Needed: the plate that carries the wrist motor of an arm robot. 100 a year.

Datum: the wrist axis, with u toward the hand; heights are from the forearm's centre line. At u = -47 stands the forearm ring's flat face, with three M4 screws at height 78, 20 mm apart, that reach 8 mm beyond it. The motor unit, 50 mm across, seats at height 78; its 32 mm nose points down, with four M3 threads on a 42 mm circle. Below, a hand bar swings 60° each way with its top at height 71. A 5 mm pin in the bar, 30 mm toward the hand, reaches height 76 and must be stopped just past that range. A housing stands on top at height 83, with M3 inserts at u -39, ±30 to the side, and u 4, ±32.

Worst load: 5 kg in the hand, 137 mm from the ring.

Bar below and housing above leave heights 71 to 83. The plate takes 73 to 83: 10 mm thick, with 2 mm of air over the bar. It is milled from 6061 plate and anodised.

From above, a pocket of 50.2 mm, 5 deep, brings the motor down to height 78, and a 32.04 mm bore centres its nose. Its screws are countersunk from below, clear of the bar, and the housing's screws are sunk there too.

The stop is a curved slot under the plate, 5.5 mm wide and 4 deep, running 61° to each side. The pin enters it by 3 mm, so the limit needs no extra part.

The rear edge is square and has three M4 threads, 10 deep, at mid-thickness. 5 kg at 137 mm makes 6.7 Nm, or about 450 N on each screw, prying over the plate's edge. The front is a 38 mm radius about the wrist.

The model, in build123d:

```python
"""Wrist plate. Built about the wrist axis: x is u, and z runs up from the underside, which lies at height 73.
In the sizes below, n is a height, and u counts from the elbow, 230 behind the wrist."""

import math
from types import SimpleNamespace as Sizes
from build123d import *

FOREARM = 230
PITCH = {2: 0.4, 2.5: 0.45, 3: 0.5, 4: 0.7, 5: 0.8, 6: 1, 8: 1.25, 10: 1.5, 12: 1.75}
CLEAR = {2: 2.4, 2.5: 2.9, 3: 3.4, 4: 4.5, 5: 5.5, 6: 6.6, 8: 9, 10: 11}
COUNTERBORE = {2: 4.3, 2.5: 5.2, 3: 6.5, 4: 8, 5: 10, 6: 11, 8: 15}
SUNK_HEAD = 2.24  # ISO 10642 head over thread diameter
SLIP = 0.04
LEAD_IN = 0.5
SIDE = Sizes(x=(60, 288), h=94, r=16, nose=60, horn=50, horns=144, wall=8, floor=8, trough=24, step=27, depth=46, cover=7)
BIG_ARC = Sizes(rail=(84, 105), rail_t=8, half=130, mid=92, screw=4, dowels=(-70, 70), module=1, teeth=199, pinion=21, gear_in=85, gear_t=8,
                wheel=27, wheel_w=7, wheel_root=11.5, wheel_at=(36, 15), guard=(51, 72, 15), drop=SIDE.step - SIDE.trough)
SMALL_ARC = Sizes(rail=(57, 71), rail_t=9, half=118, mid=64, screw=3, dowels=(-57, 57), module=0.8, teeth=174, pinion=17, gear_in=60, gear_t=5,
                  wheel=19.6, wheel_w=7.9, wheel_root=7.9, bush=(12, 12), wheel_at=(55, 14), wheel_screw=5, wheel_thread=9.5, wheel_head=(10, 4.5), shoulder=(6, 10), wheel_grip=7.5, guard=(71, 46, 32), drop=0)
for arc in (BIG_ARC, SMALL_ARC):
    arc.pinion_x = arc.module * (arc.teeth + arc.pinion) / 2
    arc.wheel_r = (arc.rail[0] - arc.wheel_root - 0.03, arc.rail[1] + arc.wheel_root + 0.03)
CARRIAGE = Sizes(u=FOREARM - 82, t=12, r=(38, 88), half=37, w=86, corner=7.5, horn_r=57, horn=66, motor_seat=8, motor_pcd=17, way=(85, 25))
SMALL_GEAR_U = CARRIAGE.u + CARRIAGE.t + 1
SMALL_RAIL_U = SMALL_GEAR_U + SMALL_ARC.gear_t
WRIST_RING = Sizes(u=SMALL_RAIL_U + SMALL_ARC.rail_t, t=8, r=(44, 71), stops=(-100, 100), pin=5, screws=(-75, -38, 0, 38, 75), sunk=5.5)
WRIST_PLATE = Sizes(u=WRIST_RING.u + WRIST_RING.t, n=73, t=10, w=76, bolts=20, stop=30)
WRIST_DRIVE = Sizes(d=50, h=28, sunk=5, nose=32, pcd=42, out=26, out_pcd=18)
POD_SCREWS = [(u, a * w) for u, w in ((191, 30), (234, 32)) for a in (-1, 1)]
DOWN = (0, 0, -1)
WEST = (-1, 0, 0)
STANDING = (Align.CENTER, Align.CENTER, Align.MIN)
HANGING = (Align.CENTER, Align.CENTER, Align.MAX)
CUT = Mode.SUBTRACT


def polar(r, angle):
    return r * math.cos(math.radians(angle)), r * math.sin(math.radians(angle))


def circle_of(pcd, count, start=0):
    return [polar(pcd / 2, start + 360 * k / count) for k in range(count)]


def at_z(spots, z):
    return [(x, y, z) for x, y in spots]


def disc(d, z0, z1, at=(0, 0), mode=Mode.ADD):
    with Locations((*at, z0)):
        Cylinder(d / 2, z1 - z0, align=STANDING, mode=mode)


def recess(d, z0, z1, at=(0, 0)):
    disc(d, z0, z1, at, CUT)


def bore(spots, out, d, depth, mode=CUT):
    """Holes that begin at the spots, in a face that looks toward out."""
    with Locations(*[Plane(spot, z_dir=out) for spot in spots]):
        Cylinder(d / 2, depth, align=HANGING, mode=mode)


def tapped(spots, out, d, depth):
    """Blind threads, with the tap drill running on past them."""
    bore(spots, out, d, depth)
    bore(spots, out, round(d - PITCH[d], 1), depth + 2 * PITCH[d])


def counterbored(spots, out, d, depth, sunk):
    bore(spots, out, CLEAR[d], depth)
    bore(spots, out, COUNTERBORE[d], sunk)


def countersunk(spots, out, d, depth):
    bore(spots, out, CLEAR[d], depth)
    with Locations(*[Plane(spot, z_dir=out) for spot in spots]):
        Cone(CLEAR[d] / 2, SUNK_HEAD * d / 2, (SUNK_HEAD * d - CLEAR[d]) / 2, align=HANGING, mode=CUT)


def ease(part, *rims, size=LEAD_IN):
    """Chamfers the round edges given as (diameter, z)."""
    chamfer([e for e in part.edges().filter_by(GeomType.CIRCLE) for d, z in rims if abs(2 * e.radius - d) < 1e-3 and abs(e.arc_center.Z - z) < 1e-3 and e.is_closed], size)


def arc_slot(r, a0, a1, width, z0, z1, mode=CUT, plane=Plane.XY):
    with BuildSketch(plane.offset(z0)) as outline:
        with BuildLine(mode=Mode.PRIVATE):
            path = CenterArc((0, 0), r, a0, a1 - a0)
        SlotArc(path, width)
    extrude(outline.sketch, z1 - z0, plane.z_dir, mode=mode)


PLATE_BOLTS = [(WRIST_PLATE.n + WRIST_PLATE.t / 2, a * WRIST_PLATE.bolts) for a in (-1, 0, 1)]
WRIST_RANGE = 60

p, drive = WRIST_PLATE, WRIST_DRIVE
with BuildPart() as part:
    with BuildSketch():
        Circle(p.w / 2)
        Rectangle(FOREARM - p.u, p.w, align=(Align.MAX, Align.CENTER))
    extrude(amount=p.t)
    recess(drive.d + 0.2, p.t - drive.sunk, p.t)
    recess(drive.nose + SLIP, 0, p.t)
    arc_slot(p.stop, -WRIST_RANGE - 1, WRIST_RANGE + 1, WRIST_RING.pin + 0.5, 0, 4)  # hard stops
    countersunk(at_z(circle_of(drive.pcd, 4, 45), 0), DOWN, 3, p.t)
    counterbored([(u - FOREARM, w, 0) for u, w in POD_SCREWS], DOWN, 3, p.t, 3.5)
    tapped([(p.u - FOREARM, w, p.t / 2) for _, w in PLATE_BOLTS], WEST, 4, 10)
    ease(part, (drive.nose + SLIP, p.t - drive.sunk))

result = part.part
```
